A belt motor has to be held against a plastic frame corner in a printer's base. Design what joins them. Everything is centred on the motor's shaft.
- Motor: NEMA 17, 42.3 square, four M3 threads on a 31 square, pilot 22 across and 2 high.
- Corner: flat face with four M3 threaded inserts, 62 apart across and 40 apart in height. Between them a recess 48 wide, 40 high and 5 deep is free for screw heads.
- The motor goes on first; the whole is then screwed to the corner from the motor's side.
- The belt runs 17 mm in front of the motor's face and passes up to 50 N.
- The motor gets hot in long prints, and the plastic must not creep under its screws.
- We need 60 a year.

Hot motor screws clamped on plastic would work loose, so the motor bolts to metal and only the metal touches the corner. A flat plate of 5052 aluminium does this and spreads the heat over a larger face.

It is 74 x 52 mm, which leaves 6 mm from the outer hole centres to the edge. At 3.04 mm it is thicker than the motor's 2 mm pilot, so the pilot does not stand proud of it. The pilot hole is 22.3 mm and centres the motor.

The outer holes lie 31 mm from the shaft and the motor's side at 21, so a driver passes beside the motor. The motor's own screw heads fall into the corner's recess. All eight screw holes are 3.6 mm. The belt's moment is small, 50 x 17 = 850 N mm plus its pretension's share.

Laser cutting gives the whole shape; tumbling takes off the burr before anodising.

The model, in build123d:

```python
"""Motor plate."""

from build123d import *

PLATE = 3.04
MOTOR_HOLES = 31
MOTOR_PILOT = 22
MOUNT_HOLES = (62, 40)  # motor plate to corner
CUT = Mode.SUBTRACT


def grid(centre, pitch):
    return [(centre[0] + i * pitch[0] / 2, centre[1] + j * pitch[1] / 2) for i in (-1, 1) for j in (-1, 1)]


with BuildPart() as plate:  # NEMA 17 face
    with BuildSketch():
        RectangleRounded(MOUNT_HOLES[0] + 12, MOUNT_HOLES[1] + 12, 4)
        Circle(MOTOR_PILOT / 2 + 0.15, mode=CUT)
        with Locations(*grid((0, 0), MOUNT_HOLES), *grid((0, 0), (MOTOR_HOLES,) * 2)):
            Circle(3.6 / 2, mode=CUT)
    extrude(amount=PLATE)

result = plate.part
```
